Design the upper half of a door drive's gearbox case: 3,000 a year, indoors, grease-filled through an M8 port.

Datum: spindle axis, split at z=0; x toward the adjuster, y toward the wall.

- Lower half: 4 mm dowels at (-40,-19), (71.5,12); M5 screws from below at (-60,-19.5), (-59,33.5), (69.5,27), (-81,-17), (4,37.5).
- Bearings: 47x14 at (0,0), z 23-37, 4.5 kN; 26x8 at (-36.9,12), z 23-31.
- Lever pin: 12 mm at (49,2), to z=30, 5.7 kN.
- Moving parts: the lever on this pin reaches z=12.3; a 50 mm bevel wheel on the 26 mm bearing's axis reaches z=19, its hub z=20 and the circlip above the hub z=21. The 20 mm spindle comes out through the top.
- Springs: 38 mm across, along y=-44. Their screw's 15 mm collar turns in the +x end. The nut's 4 mm guide pin slides at z=0, x -106 to -91.5, y -25 to -20.
- Face x=-112: 45 mm motor pilot at y=12; M5 at y=-10.5 and 34.5, z=22.5; M6 at y=-35.5, z=28.
- Wall y=46: M6 at x=-81 and 69, z=35, tightened from the front.
- Top z=39: M10 stop screw at (-25,28); a clip hooks the front rim at x=14.

Thin walls, many bosses and 3,000 pieces a year suit die casting in A380. Side walls are 3.5 mm and the deck 2.5 mm, with 1 degree of draft outside and 2 degrees on the main cores. The top is sunk between ribs that join the bearing bosses, and core pins hollow the thick junctions.

Only working faces are machined, from 0.5 mm of stock, which the draft raises to 1.3 mm in places: the split, end and wall faces and the seats of bearings, pin and motor pilot. The 47 mm seat is bored 0.02 mm under size and the 26 mm seat 0.012 mm, so both rings are held. The pin's bore is 0.01 mm over size, since this half must slide over it. Its pressure is 5.7 kN / (12 x 17.5) = 27 MPa.

The springs lie in a half-round bulge of 23 mm radius, with a 20.3 mm room inside. A rib at the split guides the nut's pin with 2.3 mm of height on this side. Two channels cross the top, so that a long key reaches the wall bolts. The M5 case threads are 15 mm deep.

The part in CadQuery (millimetres):

```python
"""Upper housing."""

import math
import cadquery as cq

WALL, DRAFT, CORE_DRAFT, RIB_DRAFT, BOSS_DRAFT = 3.5, 1, 2, 5, 0.6
FACE_X, END_X, FRONT_Y, REAR_Y, PAD_Y = -112, 77.5, -53.5, 45, 46
NOSE_X, NOSE_END_X, NOSE_Y, NOSE_R = 49, 70, -51, 19.5
TOP, DECK, DECK_T, CHANNEL_FLOOR, LUG_TOP = 39, 33, 2.5, 27, 42
STEP_X, STEP_Y, SLOPE_Y, SLOPE_Z = -94, 42, -29, 31.5  # the motor end is narrower, and its roof falls to the rear
RIM_Y, RIB_Y, RIB_W, RING_R = -49.5, 38, 4.5, 28
RIB_FOOT = (-66, -50)
PLATEAU = [(-20, 5), (-39, 14), (-43, 22), (-60, 40), (26, 40), (22, 30), (20, 10)]
LUGS = [(-95, -51, -95, -65), (28, 78, 48, 78)]  # each lug from and to, then its pad from and to
MOUNT_X, MOUNT_Z, MOUNT_D = (-81, 69), 35, 6.6  # two M6 bolts, 150 apart; the lower half has two more
CHANNEL_W, CHANNEL_MOUTH = 9, 22
SPRING_Y, BULGE_R, SPRING_ROOM = -44, 23, 20.3
WINDOW_X, WINDOW_H, ADJUSTER_HOLE = (21, 37), 6, 15.4  # the head of the adjusting screw passes this hole
PIVOT, PIVOT_BOSS_R, PIVOT_MOUTH = (49, 2), 13, 11
PIVOT_FACE, PIVOT_WAIST, PIVOT_ROOM = 12.5, 9.5, 0.5  # the pin stands on the waist of the lower bore, with room under that of the upper
STOP_AT, STOP_TAP, STOP_DRILL = (-25, 28), 14, 16.5
CASE_SCREWS = [(-60, -19.5, 27, True), (-59, 33.5, 27, True), (69.5, 27, 22, True), (-81, -17, 24, False), (4, 37.5, 27, True)]  # x, y, depth of the head, drilled through; the heads lie below
CASE_TAP, CASE_DRILL = 15, 18
DOWELS, DOWEL_D, DOWEL_DEPTH = [(-40, -19), (71.5, 12)], 4, 9
PLATEAU_CORES, WEBS = [(-48, -35), (-15, -3), (11, 21)], [(-62.8, -55.2, 34, 43), (0.2, 7.8, 37, 44), (68, 76, 23.2, 30.8)]
CORE_PINS = [((55, 38), 36), ((-89.5, 37.5), 29), ((-20.5, 19.5), 35), ((-37.5, 29.7), 36), ((55, 13.5), 33)]  # place and depth; they hollow the junctions
GREASE_AT, GREASE_TAP, GREASE_DRILL, GREASE_BOSS = (-103, -44), 11, 14, 8  # a screw shuts the grease hole
GUIDE_X, GUIDE_Y, GUIDE_H = -87.5, (-23.5, -19.5), 2.3  # the rib that guides the spring nut
PLATE_SCREW, PLATE_TAP, PLATE_DRILL = (-35.5, 28), 18, 21
FLANGE_TAP, FLANGE_DRILL, LUG_W, LUG_END = 12, 15, (9, 8), -93
STOCK = 0.5  # on the machined faces of the castings
LIP_Z = 37
LIP_D = 43
COUNTER_FLOOR = 31
BOSS_FACE = 23.2
SPINDLE_BEARING = (20, 47, 14)
COUNTER_BEARING = (10, 26, 8)
SLIP = 0.03
LIGHT, JOURNAL, UNDER = 0.012, 0.01, 0.02  # on the diameter: a light press round the small outer ring; play round the lever pin; N7 round the large outer ring
MODULE = 1.5
HELIX = 15
WHEEL_TEETH = 36
PINION_TEETH = 14
MOTOR_Y = 12
CENTRES = MODULE * (WHEEL_TEETH + PINION_TEETH) / 2 / math.cos(math.radians(HELIX))
COUNTER = (-math.sqrt(CENTRES**2 - MOTOR_Y**2), MOTOR_Y)
PIN_D = 12
PIVOT_PIN_L = 60
PLATE_R = 17
FLANGE_PITCH = 45
PILOT_D = 45
FLANGE_SCREWS = [MOTOR_Y + side * FLANGE_PITCH / 2 for side in (-1, 1)]


def tan(degrees):
    return math.tan(math.radians(degrees))


def bearing_of(point, about=(0, 0)):
    return math.degrees(math.atan2(point[1] - about[1], point[0] - about[0]))


def joined(*pieces):
    """All the pieces as one body."""
    first, *rest = [shape for piece in pieces for shape in piece.vals()]
    return cq.Workplane(obj=first.fuse(*rest).clean())


def less(body, *tools):
    """The body with all the tools cut away."""
    return cq.Workplane(obj=body.val().cut(*(shape for tool in tools for shape in tool.vals())).clean())


def outline(points, plane="XY", origin=(0, 0, 0)):
    """A closed outline through (x, y) or (x, y, radius)."""
    turns = []
    for before, here, after in zip(points[-1:] + points[:-1], points, points[1:] + points[:1]):
        p = cq.Vector(*here[:2])
        if len(here) == 2 or not here[2]:
            turns.append([p])
            continue
        u, v = (cq.Vector(*before[:2]) - p).normalized(), (cq.Vector(*after[:2]) - p).normalized()
        half = u.getAngle(v) / 2
        turns.append([p + u * (here[2] / math.tan(half)), p + (u + v).normalized() * (here[2] / math.sin(half) - here[2]), p + v * (here[2] / math.tan(half))])
    end = turns[-1][-1]
    path = cq.Workplane(plane, origin=origin).moveTo(end.x, end.y)
    for turn in turns:
        if (turn[0] - end).Length > 1e-6:
            path = path.lineTo(turn[0].x, turn[0].y)
        if len(turn) == 3:
            path = path.threePointArc((turn[1].x, turn[1].y), (turn[2].x, turn[2].y))
        end = turn[-1]
    return path.close()


def oblong(x0, x1, y0, y1, r=0):
    return [(x0, y0, r), (x1, y0, r), (x1, y1, r), (x0, y1, r)]


def turned(*steps, at=(0, 0)):
    """A turned piece from the corners (diameter, z) of its contour."""
    contour = cq.Workplane("XZ").polyline([(d / 2, z) for d, z in steps]).close()
    return contour.revolve(360, (0, 0, 0), (0, 1, 0)).translate((*at, 0))


def drilled(at, out, d, depth, tap=0, tap_depth=0, point=140):
    """A blind hole from its mouth, which looks along out, with its drill point and its thread."""
    mouth = [(tap, 0), (tap, -tap_depth), (d, -tap_depth)] if tap else [(d, 0)]
    hole = turned((0, 0), *mouth, (d, -depth), (0, -depth - d / 2 / tan(point / 2)))
    return cq.Workplane(obj=hole.val().moved(cq.Plane(origin=at, normal=out).location))


CASE_OUTLINE = [(FACE_X - 1.2, FRONT_Y, 1), (NOSE_X, FRONT_Y, 40), (NOSE_END_X, NOSE_Y, 3), (73, -3, 3), (76, 0, 3), (END_X, REAR_Y, 2), (STEP_X, REAR_Y, 2), (STEP_X - 3, STEP_Y, 2), (FACE_X - 1.2, STEP_Y, 1)]
ROOM_OUTLINE = [(FACE_X + WALL, FRONT_Y + WALL, 4), (NOSE_X, FRONT_Y + WALL, 40), (NOSE_END_X - WALL, NOSE_Y + WALL, 4), (69.5, -1, 5), (72.5, 2, 5), (END_X - 4, REAR_Y - WALL, 4),
                (STEP_X + 4, REAR_Y - WALL, 4), (STEP_X, STEP_Y - WALL, 4), (FACE_X + WALL, STEP_Y - WALL, 4)]
WINDOW = [(WINDOW_X[0] - 0.3, -1), (WINDOW_X[1] + 0.3, -1), (WINDOW_X[1], WINDOW_H / 2, 1), (WINDOW_X[0], WINDOW_H / 2, 1)]  # shows the spring


def pocket(points, z0, z1, draft, r):
    """A drafted prism from z0 toward z1, its far edges rounded."""
    prism = outline(points).extrude(abs(z1 - z0), taper=draft).faces(">Z").edges().fillet(r)
    if z1 < z0:
        prism = prism.mirror("XY")
    return prism.translate((0, 0, z0))


def post(at, r, z0, z1, draft=CORE_DRAFT):
    """A round boss or core: radius r at z0, wider toward z1 by its draft."""
    height = abs(z1 - z0)
    return cq.Workplane(obj=cq.Solid.makeCone(r, r + height * tan(draft), height, cq.Vector(*at, z0), cq.Vector(0, 0, 1 if z1 > z0 else -1)))


def deck_recesses():
    """What is sunk between the ribs and bosses of a housing face."""
    deck = (
        cq.Sketch()
        .polygon([(MOUNT_X[0], RIM_Y), (END_X + 12, RIM_Y), (END_X + 12, RIB_Y), (MOUNT_X[0], RIB_Y), (MOUNT_X[0], RIM_Y)])
        .circle(RING_R, mode="s")
        .polygon([*PLATEAU[::-1], PLATEAU[-1]], mode="s")
        .push([cq.Location((*PIVOT, 0), (0, 0, 1), 180)])
        .circle(PIVOT_BOSS_R, mode="s")
        .reset()
        .push([(PIVOT[0] + 6, PIVOT[1] + RIB_Y / 2)])
        .rect(RIB_W, RIB_Y, mode="s")
        .reset()
    )
    for foot, width, start in ((RIB_FOOT, RIB_W, (0, 2)), (PIVOT, 3 * RIB_W, (0, 0))):
        length = math.dist(start, foot) + 6
        middle = cq.Location((*start, 0), (0, 0, 1), bearing_of(foot, start)) * cq.Location((length / 2, 0, 0))
        deck = deck.push([middle]).rect(length, width, mode="s").reset()
    deck = deck.clean().vertices().fillet(2.2).reset()
    recesses = (
        cq.Workplane("XY")
        .placeSketch(deck)
        .extrude(TOP - DECK, taper=RIB_DRAFT)
        .faces(">Z")
        .edges()
        .fillet(1.2)
        .mirror("XY")
        .translate((0, 0, TOP))
    )
    above = cq.Workplane("XY", origin=(FACE_X - 20, FRONT_Y - 20, TOP)).box(END_X - FACE_X + 50, REAR_Y - FRONT_Y + 40, 5, centered=False)
    mouths = cq.selectors.BoxSelector((FACE_X, FRONT_Y, TOP - 0.1), (END_X + 20, REAR_Y, TOP + 0.1), boundingbox=True)
    return joined(recesses, above).edges(mouths).fillet(1)


def guide_slot(x0, x1):
    """Half of the way for the pin of the spring nut."""
    return outline([(SPRING_Y, -1), (GUIDE_Y[1] + 0.2, -1), (GUIDE_Y[1], GUIDE_H, 0.3), (SPRING_Y, GUIDE_H)], "YZ", (x0, 0, 0)).extrude(x1 - x0)


def housing_room():
    """The hollow of a housing half, less its bosses."""
    low, high = CHANNEL_FLOOR - DECK_T, DECK - DECK_T
    front, rear = FRONT_Y + WALL + 1.5, REAR_Y - WALL - 1.5
    lugs = [(PLATE_SCREW[0], PLATE_SCREW[1] - 5.5, LUG_W[0] / 2), *((y, FLANGE_PITCH / 2 - 4.5, LUG_W[1] / 2) for y in FLANGE_SCREWS)]
    starts, ends = [front, *(y + half for y, _, half in lugs)], [y - half for y, _, half in lugs]
    bays = [*zip(starts, ends, (TOP - 5, TOP - 4, SLOPE_Z - 2)), (starts[2], MOTOR_Y - 8, SLOPE_Z + 1.2)]
    barrel = [(FACE_X - 3, 0), (FACE_X - 3, SPRING_ROOM), (NOSE_X, SPRING_ROOM), (NOSE_END_X - 4.5, NOSE_R - 3, 1.5), (NOSE_END_X - 3.2, ADJUSTER_HOLE / 2), (END_X, ADJUSTER_HOLE / 2), (END_X, 0)]
    room = joined(
        pocket(ROOM_OUTLINE, 0, low, CORE_DRAFT, 2),
        pocket(oblong(MOUNT_X[0] + 10, MOUNT_X[1] - 13, front, rear, 4), low - 3, high, 4, 2),
        *(pocket(oblong(x0, x1, 30.5, rear - 1, 3), high - 3, TOP - WALL, 4, 1.5) for x0, x1 in PLATEAU_CORES),
        *(pocket(oblong(FACE_X + WALL + 0.9, LUG_END, y0, y1, 2), low - 3, roof, CORE_DRAFT, 1) for y0, y1, roof in bays),
    )
    room = less(
        room,
        *(post((x, y), 4.5, -1, TOP, BOSS_DRAFT) for x, y, _, _ in CASE_SCREWS),
        *(post(at, DOWEL_D, -1, TOP, BOSS_DRAFT) for at in DOWELS),
        post((0, 0), RING_R - 1, BOSS_FACE, TOP, 4),
        post(PIVOT, PIN_D / 2 + 4, PIVOT_FACE - STOCK, TOP, 3),
    )
    room = less(
        room,
        *(post((x, y), 7.5, seat - 3, TOP, 4) for x, y, seat, _ in CASE_SCREWS),
        post(COUNTER, COUNTER_BEARING[1] / 2 + WALL, BOSS_FACE, TOP, 4),
    )
    room = less(
        room,
        post(STOP_AT, 8, BOSS_FACE + 0.5, TOP, 4),
        post(STOP_AT, 5.5, TOP - STOP_DRILL - 3, TOP, 4),
        *(pocket(oblong(x0, x1, y0, y1, 1.5), low + 2, -1, CORE_DRAFT, 0.3) for x0, x1, y0, y1 in WEBS),
        *(pocket(oblong(FACE_X - 3, LUG_END + 0.5, y - half + 0.2, y + half - 0.2, 3), low + 1, z, CORE_DRAFT, 1.5) for y, z, half in lugs),
    )
    room = less(
        room,
        pocket(oblong(FACE_X - 3, GUIDE_X, *GUIDE_Y, 1.4), TOP, GUIDE_H, BOSS_DRAFT, 0.3),
        post(GREASE_AT, 6, TOP - GREASE_BOSS, TOP, 4),
    )
    room = joined(
        room,
        *(post(place, 1.5, depth, BOSS_FACE - 1, 2.5) for place, depth in CORE_PINS),
        post(GREASE_AT, 2.7, TOP - DECK_T, TOP - GREASE_BOSS - 1, 4),
        guide_slot(FACE_X - 3, GUIDE_X),
    )
    return joined(room, outline(barrel, origin=(0, SPRING_Y, 0)).revolve(180, (0, 0, 0), (1, 0, 0)))


def housing_casting():
    """An upper half as it leaves the die, without the stock on its split face."""
    slope = [(SLOPE_Y, TOP, 20), (REAR_Y + 2, SLOPE_Z - 0.5), (REAR_Y + 2, TOP + 5), (SLOPE_Y - 5, TOP + 5), (SLOPE_Y - 5, TOP + 0.1)]
    channels = [[(x - CHANNEL_MOUTH / 2 - 0.5, TOP + 1), (x - CHANNEL_W / 2, CHANNEL_FLOOR, 5), (x + CHANNEL_W / 2 + open_end, CHANNEL_FLOOR, 5), (x + CHANNEL_MOUTH / 2 + 0.5 + open_end, TOP + 1)]
                for x, open_end in zip(MOUNT_X, (0, 20))]  # a key reaches the mounting bolts along them
    bulge = [(FACE_X - STOCK, 0), (FACE_X - 2 * STOCK, -BULGE_R), (NOSE_X, -BULGE_R, 40), (NOSE_END_X - 0.8, -NOSE_R, 4), (NOSE_END_X - 0.8, 0)]
    seat_core = turned((0, BOSS_FACE - 1), (SPINDLE_BEARING[1] - 1, BOSS_FACE - 1), (SPINDLE_BEARING[1] - 2.6, LIP_Z - STOCK), (LIP_D, LIP_Z - STOCK), (LIP_D, LIP_Z + 0.8), (LIP_D + 3, TOP + 0.1), (0, TOP + 0.1))
    counter_core = turned((0, BOSS_FACE - 1), (COUNTER_BEARING[1] - 1, BOSS_FACE - 1), (COUNTER_BEARING[1] - 2.2, COUNTER_FLOOR - STOCK), (20, COUNTER_FLOOR - STOCK), (19, COUNTER_FLOOR + 0.35), (0, COUNTER_FLOOR + 0.35), at=COUNTER)
    pivot_core = turned((0, PIVOT_FACE - 1), (PIN_D - 1, PIVOT_FACE - 1), (PIVOT_WAIST, PIVOT_PIN_L / 2 + PIVOT_ROOM + 0.5), (PIVOT_MOUTH, TOP + 0.1), (0, TOP + 0.1), at=PIVOT)
    half = less(pocket(CASE_OUTLINE, 0, TOP, DRAFT, 0.3), deck_recesses())
    half = less(
        half,
        outline(slope, "YZ", (MOUNT_X[0], 0, 0)).extrude(FACE_X - MOUNT_X[0] - 5),
        *(outline(groove, "XZ", (0, RIB_Y + 2, 0)).extrude(RIB_Y + 5 - FRONT_Y) for groove in channels),
    )
    half = joined(
        half,
        *(pocket(oblong(x0, min(x1, END_X - 1), RIB_Y + 0.3, REAR_Y - 0.8, 2), CHANNEL_FLOOR - 1, LUG_TOP, CORE_DRAFT, 1) for x0, x1, _, _ in LUGS),
        *(pocket(oblong(x0 - 1, x1, REAR_Y - 4.5, PAD_Y + 1.2, 2), 0, LUG_TOP, DRAFT, 1) for _, _, x0, x1 in LUGS),
        outline(bulge, origin=(0, SPRING_Y, 0)).revolve(80, (0, 0, 0), (-1, 0, 0)),
    )
    half = less(half, housing_room())
    return less(
        half,
        outline(WINDOW, "XZ", (0, SPRING_Y, 0)).extrude(BULGE_R + 1),
        cq.Workplane("YZ", origin=(FACE_X - 2, MOTOR_Y, 0)).circle(PILOT_D / 2 - STOCK).extrude(10),
        seat_core,
        counter_core,
        pivot_core,
        post(STOP_AT, 3.2, TOP - STOP_TAP, TOP + 1, 3),
    )


def bore(at, d, face, floor):
    """A bearing seat or pin bore up from its boss face, with its lead-in."""
    return turned((0, face - 0.1), (d + 1, face - 0.1), (d, face + 0.4), (d, floor), (0, floor), at=at)


def housing_machined():
    """What both halves have in common: faces, bearing seats with their lead-ins, and the holes at the ends."""
    half = less(
        housing_casting(),
        cq.Workplane("XY", origin=(FACE_X - 5, -100, -10)).box(5, 200, 100, centered=False),
        cq.Workplane("XY", origin=(-150, PAD_Y, -10)).box(300, 5, 100, centered=False),
        bore((0, 0), SPINDLE_BEARING[1] - UNDER, BOSS_FACE, LIP_Z + 0.05),
        bore(COUNTER, COUNTER_BEARING[1] - LIGHT, BOSS_FACE, COUNTER_FLOOR + 0.05),
        post(PIVOT, PLATE_R - 4, PIVOT_FACE, PIVOT_FACE - 1),
    )
    return less(
        half,
        drilled((*STOP_AT, TOP), (0, 0, 1), 8.5, STOP_DRILL, 10, STOP_TAP),
        *(cq.Workplane("XZ", origin=(x, PAD_Y, MOUNT_Z)).circle(MOUNT_D / 2).extrude(PAD_Y - RIB_Y + 1) for x in MOUNT_X),
        cq.Workplane("YZ", origin=(FACE_X, MOTOR_Y, 0)).circle(PILOT_D / 2).extrude(8),
        drilled((FACE_X, *PLATE_SCREW), (-1, 0, 0), 5, PLATE_DRILL, 6, PLATE_TAP),
        *(drilled((FACE_X, y, FLANGE_PITCH / 2), (-1, 0, 0), 4.2, FLANGE_DRILL, 5, FLANGE_TAP) for y in FLANGE_SCREWS),
    )


# The cored mouths of the screw holes: short leads above.
screw_cores = [post((x, y), 2.5, seat, TOP, 6) for x, y, seat, through in CASE_SCREWS if through]

half = less(
    housing_machined(),
    *screw_cores,
    bore(PIVOT, PIN_D + JOURNAL, PIVOT_FACE, PIVOT_PIN_L / 2 + PIVOT_ROOM),
    drilled((*GREASE_AT, TOP), (0, 0, 1), 6.8, GREASE_DRILL, 8, GREASE_TAP),
    *(drilled((*at, 0), (0, 0, -1), DOWEL_D + SLIP, DOWEL_DEPTH) for at in DOWELS),
    *(drilled((x, y, 0), (0, 0, -1), 4.2, seat + 1 if through else CASE_DRILL, 5, CASE_TAP) for x, y, seat, through in CASE_SCREWS),
)

result = half
```
